A cargo drone's rotor arm folds sideways on an upright 8 mm pin, and this piece joins the moving arm tube, 31.75 mm outside, to that hinge. Measured from the joint's flat face on the tube's axis, the pin stands in that face 9 mm to one side, between fork cheeks 18.2 mm apart, in two bushes of 10 mm outside diameter with flanges 15 x 1 mm; the tube begins 22 mm out, and a hand-turned locking sleeve of 40.1 mm bore slides over the joint and pulls on this piece's end face 50 mm out. Two 6 mm leads and one of 3 mm pass through, inside silicone sleeving 0.8 mm thick and 22 mm long that is glued into this piece, the arm folds by up to 126 degrees against a fork that slopes back at 26 degrees to its own axis, the locked joint bears 167 N m outdoors, and 600 are needed a year.

The sleeve fixes the outside at 40 mm, so strength has to come from the metal: 7075-T6 bar, turned first and then milled for the knuckle.

The socket is bored 31.95 mm, which leaves a 0.1 mm bond line round the tube and a 4 mm wall. Eight countersunk M2.5 screws, at 30 and 42 mm, back up the bond. Their heads lie 0.5 mm under the surface so that the sleeve passes.

The eye is 16 mm thick. With a 1 mm flange on each side that leaves 0.1 mm of play per side in the fork. Behind the pin the piece slopes back at 26 degrees to the arm's axis; with the fork's own 26, the arm can fold 180 - 52 = 128 degrees before they touch.

The leads run through a 22 x 13 mm slot on the side away from the pin. The sleeving keeps them off the metal as the arm folds, and leaves them 20.4 x 11.4 mm. Tumbling takes the burrs off the slot's edges before anodising.

CAD program (FreeCAD, mm):

```python
"""Hinge tongue."""

from math import asin, cos, pi, radians, sin, sqrt, tan

import FreeCAD as App
import Part
from FreeCAD import Vector

CLEAR = {2.5: 2.9, 3: 3.4, 4: 4.5, 5: 5.5, 6: 6.6}
LEAD_IN = 0.4
SINK = 2.24  # an ISO 10642 head, in diameters of its thread
SOCKET_D, SOCKET_BORE, SOCKET_SCREW = 40, 31.95, 2.5  # the bore leaves a bond line of 0.1
FORK_L = 74
TONGUE_L, TONGUE_SEAT, TONGUE_SCREWS = 50, 22, (30, 42)
PIN_OFFSET = 9
KNUCKLE_R, KNUCKLE_BLEND, RELIEF_ANGLE = 8.5, 4.2, 26
TONGUE_T = 16
KNUCKLE_ROOM = (11.5, -4.6)
WIRE_WAY = (22, 13)
WIRE_WAY_Y = -8.5
BUSH = (8.04, 10, 7.5, 15, 1)  # bore, outside, length, flange, flange thickness
SCREW_SINK, SINK_D = 0.5, SINK * SOCKET_SCREW


def socket_screws(stations, r):
    """Four screws round a socket at each station; each frame's z points out of the wall."""
    return [
        App.Placement(Vector(0, 0, 0), App.Rotation(Vector(1, 0, 0), turn))
        * App.Placement(Vector(x, 0, r), App.Rotation())
        for turn in (0, 90, 180, 270)
        for x in stations
    ]


def blend_arc(start, end, centre):
    """A blend of the knuckle's root, between its two tangent points."""
    middle = centre + (start + end - centre * 2).normalize() * KNUCKLE_BLEND
    return Part.Arc(start, middle, end).toShape()


def knuckle_plan():
    """A hinge half seen along its pin. Its end face is the open stop; its slope makes room for the fold."""
    far = 2 * FORK_L
    relief = radians(RELIEF_ANGLE)
    z = -SOCKET_D

    def from_pin(distance, angle):
        return Vector(distance * cos(angle), PIN_OFFSET + distance * sin(angle), z)

    # each blend touches a line through the pin's axis and the outside of the knuckle
    centre_r = KNUCKLE_R + KNUCKLE_BLEND
    reach = sqrt(centre_r**2 - KNUCKLE_BLEND**2)
    turn = asin(KNUCKLE_BLEND / centre_r)
    upper, lower = relief + turn, 1.5 * pi - turn

    slope_end = from_pin(reach, relief)
    knuckle_start = from_pin(KNUCKLE_R, upper)
    knuckle_end = from_pin(KNUCKLE_R, lower)
    stop_end = Vector(0, PIN_OFFSET - reach, z)

    outline = Part.makePolygon([
        stop_end,
        Vector(0, -SOCKET_D, z),
        Vector(far, -SOCKET_D, z),
        Vector(far, PIN_OFFSET + far * tan(relief), z),
        slope_end,
    ])
    edges = outline.Edges + [
        blend_arc(slope_end, knuckle_start, from_pin(centre_r, upper)),
        Part.Arc(knuckle_start, from_pin(KNUCKLE_R, (upper + lower) / 2), knuckle_end).toShape(),
        blend_arc(knuckle_end, stop_end, from_pin(centre_r, lower)),
    ]
    return Part.Face(Part.Wire(edges))


def hinge_outline(length, seat):
    """A hinge half as turned: (distance from the pin, radius)."""
    r, b, c = SOCKET_D / 2, SOCKET_BORE / 2, LEAD_IN
    return [(-r, 0), (-r, r), (length - c, r), (length, r - c), (length, b + c), (length - c, b), (seat, b), (seat, 0)]


def knuckle_room(z):
    """The room beside the tongue, from z upwards."""
    depth, from_y = KNUCKLE_ROOM
    room = Part.makeBox(2 * depth, SOCKET_D, SOCKET_D, Vector(-depth, from_y, z))
    along_x = [e for e in room.Edges if abs(e.CenterOfMass.x) < 1e-6]
    return room.makeFillet(KNUCKLE_BLEND, along_x)


def wire_way(seat):
    """A slot along the hinge half, up to the seat."""
    r = WIRE_WAY[1] / 2
    s = WIRE_WAY[0] / 2 - r
    low, high = WIRE_WAY_Y - r, WIRE_WAY_Y + r
    a, b = Vector(-seat, high, -s), Vector(-seat, high, s)
    c, d = Vector(-seat, low, s), Vector(-seat, low, -s)
    slot = Part.Wire([
        Part.LineSegment(a, b).toShape(),
        Part.Arc(b, Vector(-seat, WIRE_WAY_Y, s + r), c).toShape(),
        Part.LineSegment(c, d).toShape(),
        Part.Arc(d, Vector(-seat, WIRE_WAY_Y, -s - r), a).toShape(),
    ])
    return Part.Face(slot).extrude(Vector(2 * seat, 0, 0))


def make_hinge_tongue():
    r = SOCKET_D / 2
    points = [Vector(x, y, 0) for x, y in hinge_outline(TONGUE_L, TONGUE_SEAT)]
    section = Part.Face(Part.makePolygon(points + points[:1]))
    half = section.revolve(Vector(0, 0, 0), Vector(1, 0, 0), 360)
    half = half.common(knuckle_plan().extrude(Vector(0, 0, 2 * SOCKET_D)))

    for z in (-TONGUE_T / 2 - SOCKET_D, TONGUE_T / 2):
        half = half.cut(knuckle_room(z))
    half = half.cut(wire_way(TONGUE_SEAT))
    half = half.cut(Part.makeCylinder(BUSH[1] / 2, 2 * SOCKET_D, Vector(0, PIN_OFFSET, -SOCKET_D)))

    hole = Part.makeCylinder(CLEAR[SOCKET_SCREW] / 2, 6, Vector(0, 0, -6))
    for at in socket_screws(TONGUE_SCREWS, r - SCREW_SINK):
        half = half.cut(hole.transformed(at.toMatrix()))
    sink = Part.makeCone(1, SINK_D / 2 + 1, SINK_D / 2, Vector(0, 0, -SINK_D / 2))
    for at in socket_screws(TONGUE_SCREWS, r - SCREW_SINK + 1):
        half = half.cut(sink.transformed(at.toMatrix()))
    return half.removeSplitter()


result = make_hinge_tongue()
Part.show(result)
```
